The elbow turns water from a tilt joint into a water cannon's barrel and tilts with it. Origin: where tilt axis (y) and barrel axis (x) cross; z is up with the barrel level.

- Bore 60 mm, 10 bar; must drain.
- Joint: M68 × 1.5 hollow shaft ending at y = −46, on a gasket seat at −44.4; lockable. The elbow presses a bearing ring at y = −62 through a 76.4 mm hole in a cap faced at −54.
- Outlet: 2½ inch NH male thread ending at x = 108.
- Actuator fork: 11 mm slot, 6 mm pin at x = 54, z = 81, 580 N.
- End stops: 10 mm screw heads, y = −54 to −48, met at (x, z) = (−48.6, 17) and (−50.9, −8) with 1.1 kN.
- Switch vane at y = 40: two M4, 12 mm apart, on a line rising 25° rearward.
- Conduit clip: M5 at (8, −14.5, 45).
- 1,500 a year.

So many attachments round one bent pipe favour a casting: A356, gravity die cast with a core and parted in the plane of the bend. Actuator lug, clip boss and drain boss then point along the mould's opening.

The outside is 78 mm, which is close to the 77.9 mm hose thread and leaves metal round the M68 socket. Under the 76 mm spigot that wall is 4 mm. The spigot reaches through the cap to the bearing ring. Two M5 holes take set screws that lock the shaft's thread.

At the outlet, 78 mm as cast would leave only 0.05 mm a side for turning the hose thread, less than the casting's own scatter, so the crests would not clean up. The outlet end is therefore cast at 81 mm, which gives 1.55 mm a side to turn off. It swells from x = 88 to 90, within the thread's relief, so turning removes the whole swelling.

The actuator lug is 9 mm thick at the pin, so it enters the 11 mm slot, and it thickens toward its root with the draft.

The stop lug is 15 mm high and 9.5 mm wide. With 1.1 kN some 12 mm out from the pipe it bends to under 40 MPa, and it clears the cap's face by 1.5 mm.

An M16 drain plug sits under the barrel, 47 mm from the tilt axis.

The model, in FreeCAD:

```python
"""Outlet elbow."""

import math

import FreeCAD as App
import Part
from FreeCAD import Vector


def sin(degrees):
    return math.sin(math.radians(degrees))


def cos(degrees):
    return math.cos(math.radians(degrees))


def tan(degrees):
    return math.tan(math.radians(degrees))


LOWEST = -35
HIGHEST = 85
BORE = 60  # the waterway
PITCH = {3: 0.5, 4: 0.7, 5: 0.8, 6: 1, 8: 1.25, 10: 1.5}
TILT_FACE = 54
BEARINGS_AT = (8, 58)
SPINDLE_THREAD = 68
SPINDLE_FROM = -8
SPIGOT_D = 76
LOCK_AT = -4.5
GASKET_ROOM = 1.6
CAST_DRAFT = 2
VANE_Y = 40
VANE_HUB = 12
VANE_SCREWS = 6
ELBOW_D, ELBOW_BEND = 78, 44
LUG_PIN, LUG_R, LUG_T, LUG_FOOT = (54, 81), 10, 9, (34, 84)
PLUG_AT, PLUG_SEAT, PLUG_BOSS = 47, 42, 24
WIDE_CLIP = (13, 1.4, 12, 14.5, 20.5, 5.3)
CLIP_AT, CLIP_SEAT = (8, -WIDE_CLIP[3]), 45
STOP_LUG_R, STOP_LUG_Y, STOP_LUG_Z = 55, (-52.5, -43), (-3, 12)  # meets two screw heads in the swivel's cap
HOSE_THREAD = 77.9
HOSE_FROM = 93
OUTLET_END = 108
OUTLET_CAST_D = 81  # leaves metal to turn the hose thread from
PIN_HOLE = 6.2
UP, DOWN = Vector(0, 0, 1), Vector(0, 0, -1)


def polygon(points):
    """A face from its corners."""
    return Part.Face(Part.makePolygon([*points, points[0]]))


def belt_round(circles, y):
    """The face that a taut band encloses round circles (x, z, radius), given anticlockwise."""
    def polar(c, angle):
        return Vector(c[0] + c[2] * cos(angle), y, c[1] + c[2] * sin(angle))

    following = circles[1:] + circles[:1]
    normals = [math.degrees(math.atan2(b[1] - a[1], b[0] - a[0]) - math.acos((a[2] - b[2]) / math.dist(a[:2], b[:2]))) for a, b in zip(circles, following)]
    edges = []
    for k, (c, after) in enumerate(zip(circles, following)):
        start = normals[k - 1]
        sweep = (normals[k] - start) % 360
        edges.append(Part.Arc(polar(c, start), polar(c, start + sweep / 2), polar(c, normals[k])).toShape())
        edges.append(Part.LineSegment(polar(c, normals[k]), polar(after, normals[k])).toShape())
    return Part.Face(Part.Wire(edges))


def spin(outside, at, along, inside=()):
    """Revolves the profiles (diameter, z), both with z rising, about the line from at along a direction."""
    inside = inside or [(0, outside[0][1]), (0, outside[-1][1])]
    corners = [*outside, *inside[::-1]]
    corners = [c for k, c in enumerate(corners) if c != corners[k - 1]]
    solid = polygon([Vector(d / 2, 0, z) for d, z in corners]).revolve(Vector(0, 0, 0), UP, 360)
    solid.Placement = App.Placement(at, App.Rotation(UP, along))
    return solid


def drill(at, along, d, depth, thread=0, thread_depth=0):
    """The room of a drilled hole; threads are plain, at their major diameter."""
    shape = [(thread, -1), (thread, thread_depth), (d, thread_depth)] if thread else [(d, -1)]
    shape += [(d, depth), (0, depth + d / 2 / tan(59))]
    return spin(shape, at, along)


def tapped(at, along, size, deep, drilled=0, pitch=0):
    step = pitch or PITCH[size]
    return drill(at, along, round(size - step, 1), drilled or deep + 2 * step, size, deep)


ELBOW_START = TILT_FACE + BEARINGS_AT[0]


def pipe(d, past=0):
    """A solid that comes in along y and bends toward x."""
    start = Vector(0, -ELBOW_BEND, 0)
    centre = Vector(ELBOW_BEND, -ELBOW_BEND, 0)
    section = Part.Face(Part.Wire(Part.makeCircle(d / 2, start, Vector(0, 1, 0))))
    section = section.rotated(start, Vector(0, 1, 0), 130)
    bend = section.revolve(centre, DOWN, 90)
    lead = section.extrude(Vector(0, ELBOW_BEND - ELBOW_START - past, 0))
    tail = section.rotated(centre, DOWN, 90).extrude(Vector(OUTLET_END - ELBOW_BEND + past, 0, 0))
    return bend.multiFuse([lead, tail])


SOCKET_AT, SOCKET_ALONG = Vector(0, -TILT_FACE, 0), Vector(0, -1, 0)
SOCKET_FLOOR, SOCKET_RELIEF = SPINDLE_FROM - GASKET_ROOM, (SPINDLE_THREAD + 0.5, 4.15)
SOCKET = [  # takes the tilt joint's hollow shaft
    (SOCKET_RELIEF[0], SOCKET_FLOOR),
    (SOCKET_RELIEF[0], SOCKET_FLOOR + SOCKET_RELIEF[1]),
    (SPINDLE_THREAD, SOCKET_FLOOR + SOCKET_RELIEF[1]),
    (SPINDLE_THREAD, BEARINGS_AT[0]),
]
SPIGOT = [(SPIGOT_D, -1), (SPIGOT_D, BEARINGS_AT[0] - 1), (SPIGOT_D - 1, BEARINGS_AT[0])]
VANE_ANGLE = 180 - (LOWEST + HIGHEST) / 2
OUTLET_AT, OUTLET_ALONG = Vector(0, 0, 0), Vector(1, 0, 0)
HOSE_RELIEF = (HOSE_THREAD - 5, 6)
OUTLET_OUT = [
    (HOSE_RELIEF[0], HOSE_FROM - HOSE_RELIEF[1]),
    (HOSE_RELIEF[0], HOSE_FROM),
    (HOSE_THREAD, HOSE_FROM),
    (HOSE_THREAD, OUTLET_END - 2),
    (HOSE_THREAD - 4, OUTLET_END),
]
PLUG_POINT = Vector(PLUG_AT, 0, -PLUG_SEAT)
CLIP_POINT = Vector(*CLIP_AT, CLIP_SEAT)
ELBOW_VANE_HOLES = [tapped(Vector(x * cos(VANE_ANGLE), VANE_Y, x * sin(VANE_ANGLE)), Vector(0, -1, 0), 4, 8) for x in (-VANE_SCREWS, VANE_SCREWS)]
ELBOW_PIN = drill(Vector(LUG_PIN[0], LUG_T, LUG_PIN[1]), Vector(0, -1, 0), PIN_HOLE, 2 * LUG_T)
ELBOW_LOCKS = [tapped(Vector(0, -TILT_FACE - LOCK_AT, side * ELBOW_D / 2), Vector(0, 0, -side), 5, 7) for side in (1, -1)]
ELBOW_PLUG = tapped(PLUG_POINT, UP, 16, 16, 19, pitch=1.5)
ELBOW_CLIP = tapped(CLIP_POINT, DOWN, 5, 8.5)


def stop_lug_section(z):
    """The stop lug's outline at height z, drawn in by the draft."""
    inset = abs(z) * tan(CAST_DRAFT)
    x1, x2 = -STOP_LUG_R + inset, -SPINDLE_THREAD / 2 - inset
    y1, y2 = STOP_LUG_Y[0] + inset, STOP_LUG_Y[1] - inset
    return Part.makePolygon([Vector(x1, y1, z), Vector(x2, y1, z), Vector(x2, y2, z), Vector(x1, y2, z), Vector(x1, y1, z)])


def elbow_body():
    """The elbow's outside, parted in the plane of its bend."""
    root = ELBOW_D / 2 - 7
    lug = belt_round([(LUG_FOOT[0] + 2, root, 2), (LUG_FOOT[1] - 2, root, 2), (*LUG_PIN, LUG_R)], -LUG_T).extrude(Vector(0, 2 * LUG_T, 0))
    half = lambda z: LUG_T / 2 + (LUG_PIN[1] - z) * tan(CAST_DRAFT)
    drafted = polygon([Vector(0, side * half(z), z) for side, z in ((1, 0), (1, 100), (-1, 100), (-1, 0))])
    lug = lug.common(drafted.extrude(Vector(OUTLET_END, 0, 0)))

    parts = [lug]
    # The outlet end swells within the thread's relief, so that turning removes all of it
    parts.append(spin([(ELBOW_D - 2, HOSE_FROM - HOSE_RELIEF[1]), (OUTLET_CAST_D, HOSE_FROM - HOSE_RELIEF[1] / 2), (OUTLET_CAST_D, OUTLET_END)], OUTLET_AT, OUTLET_ALONG))
    for z in STOP_LUG_Z:
        parts.append(Part.makeLoft([stop_lug_section(0), stop_lug_section(z)], True, True))
    parts.append(spin([(2 * VANE_HUB + 4, -25), (2 * VANE_HUB, 0)], Vector(0, VANE_Y, 0), Vector(0, 1, 0)))
    parts.append(spin([(PLUG_BOSS + 2, -12), (PLUG_BOSS, 0)], PLUG_POINT, DOWN))
    parts.append(spin([(14, -12), (12, 0)], CLIP_POINT, UP))

    body = pipe(ELBOW_D)
    for part in parts:
        body = body.fuse(part)
    return body.removeSplitter()


elbow = elbow_body()
elbow = elbow.cut(pipe(BORE, past=5))
elbow = elbow.cut(spin(SOCKET, SOCKET_AT, SOCKET_ALONG))
for at, along, profile in ((SOCKET_AT, SOCKET_ALONG, SPIGOT), (OUTLET_AT, OUTLET_ALONG, OUTLET_OUT)):
    elbow = elbow.cut(spin([(OUTLET_CAST_D + 2, profile[0][1]), (OUTLET_CAST_D + 2, profile[-1][1])], at, along, profile))
for hole in [*ELBOW_VANE_HOLES, ELBOW_PIN, *ELBOW_LOCKS, ELBOW_PLUG, ELBOW_CLIP]:
    elbow = elbow.cut(hole)

result = elbow.removeSplitter()
Part.show(result)
```
